A thermal fuse must lie against the back of a hot grill plate for the product's whole life, or it will react late. This part holds it there. Datum: the centre of a screw boss on the plate, and the boss's top.

- Fuse in its sleeve: 7 mm across, 36 mm long, lying on the plate. Its axis passes 12.5 mm from the datum, and its outer side stands 0.4 mm higher than the boss.
- One 3.5 mm screw with a 6.6 mm head.
- The plate's back is 6.6 mm below the boss's top; a metal sheet lies 7.2 mm above.
- The fuse must not creep out sideways.
- About 200 °C in use.
- Two per grill, 600,000 a year.

The 0.4 mm step between fuse and boss can serve as preload if the part is a spring. So it is a strip of stainless spring steel 301, 0.5 mm thick and 10 mm wide, from a progressive die.

Screwed flat to the boss, it bends up over the fuse. With 9.2 mm free from the screw head, 0.4 mm of deflection gives at most 30 N and some 670 MPa. Soft stainless would yield and lose its grip; the sleeve's own give lowers the real figure.

Past the fuse the strip turns down toward the plate in a lip, with an inside radius of 3 mm. The lip's inner face is 16 mm from the screw, level with the fuse's far side, and stops it from creeping out. A tail that ends 5 mm behind the centre of the 3.9 mm hole completes the seat under the screw.

CAD program (OpenSCAD, mm):

```openscad
// Fuse clip. The origin is the centre of the boss's top; +Z points down to the plate, +X toward the fuse.

$fn = 96;

clip_t = 0.5;
clip_r = 3;
clip_w = 10;
clip_reach = 16;
clip_tail = 5;
clip_lip = 5;
small_hole = 3.9;

eps = 0.01;

// Points of an arc about c, from angle a0 to a1
function arc(c, r, a0, a1, n = $fn / 4) =
    [for (i = [0 : n]) let (a = a0 + (a1 - a0) * i / n) c + r * [cos(a), sin(a)]];

module clip_profile() {
    bend = [clip_reach - clip_r, clip_r];
    polygon(concat(
        [[-clip_tail, -clip_t]],
        arc(bend, clip_r + clip_t, -90, 0),
        [[clip_reach + clip_t, clip_lip], [clip_reach, clip_lip]],
        arc(bend, clip_r, 0, -90),
        [[-clip_tail, 0]]
    ));
}

difference() {
    rotate([90, 0, 0])
        linear_extrude(height = clip_w, center = true)
            clip_profile();
    translate([0, 0, -clip_t - eps])
        cylinder(d = small_hole, h = clip_t + 2 * eps);
}
```
